A spring balancer's rod slides through a cast-iron guide. A rubber wiper at the guide's mouth keeps swarf off the bushes, and something must stop the moving rod from pulling it out.

From the guide's front face, outward:
- rod Ø50, chromed, stroke about 265 mm, never to be touched;
- wiper 50 × 58 × 5, in a pocket that ends flush with the face;
- six countersunk M8 heads on Ø120 take up the face from Ø102 outward;
- the fitting on the rod's end comes as near as 26 mm; the balancer's springs pull it toward the guide with 21 to 42 kN.

The wiper is a wearing part and must be replaceable with hand tools. The place is exposed to coolant mist. One per robot, 300 robots a year.

A flat ring over the wiper's pocket is enough. I turn it from C45 tube, which wastes little material, then drill and paint it.

The bore is 50.5 mm, a gap of 0.25 mm all round the rod. It covers nearly the whole end of the wiper yet does not touch the chrome. The outside is Ø82, well inside the M8 heads that begin at Ø102.

Six countersunk M4 screws on Ø68 hold it. Their heads, about 9 mm wide, lie between the Ø58 pocket and the ring's edge, and their threads keep 3 mm of iron beside the pocket. At 4 mm thickness the ring keeps 1.8 mm of steel below the countersinks, and the front stays flat, far short of the rod's end fitting.

Undoing six screws opens the wiper's pocket while the guide stays bolted in place. A new closed wiper goes on only with the fitting off the rod's end, and that is no job for hand tools: the springs pull the rod inward with 21 to 42 kN, so the fitting must stay on. So I choose a spare wiper that is cut through once, at a slant, with a knife on the bench; it goes on with the fitting in place. The robot is first parked with at least 150 mm of rod in the open, since at 26 mm the ring and the wiper would leave only 17 mm for the fingers. With the robot locked off, one turn of 0.1 mm plastic film goes round the rod to guard the chrome, and the ring is slid outward over it. The old wiper is drawn out with a plastic hook, pulled clear of the rod and snipped through, never cut against the chrome. The new one is opened over the rod; the pocket then holds its cut shut, and the film comes off once the ring is back.

The part in CadQuery (millimetres):

```python
"""Wiper ring. z runs outward along the rod, and the guide's front face lies at z = 374."""

import cadquery as cq

EDGE = 0.5
CLEARANCE = 4.5
BARREL_FRONT = 374
ROD_D = 50
size = 4
sink = 2.24 * size  # diameter of a 90 degree countersink

# The rod's end fitting stays on: the ring slides out along the rod, and the spare wiper is cut through once to go on behind it
WIPER_RING = (
    cq.Workplane("XY", origin=(0, 0, BARREL_FRONT))
    .circle(82 / 2)
    .circle((ROD_D + 0.5) / 2)
    .extrude(4)
    .edges("%CIRCLE")
    .chamfer(EDGE)
    .faces(">Z")
    .workplane(origin=(0, 0, BARREL_FRONT + 4))
    .polarArray(68 / 2, 30, 360, 6)
    .cskHole(CLEARANCE, sink, 90)
)

result = WIPER_RING
```
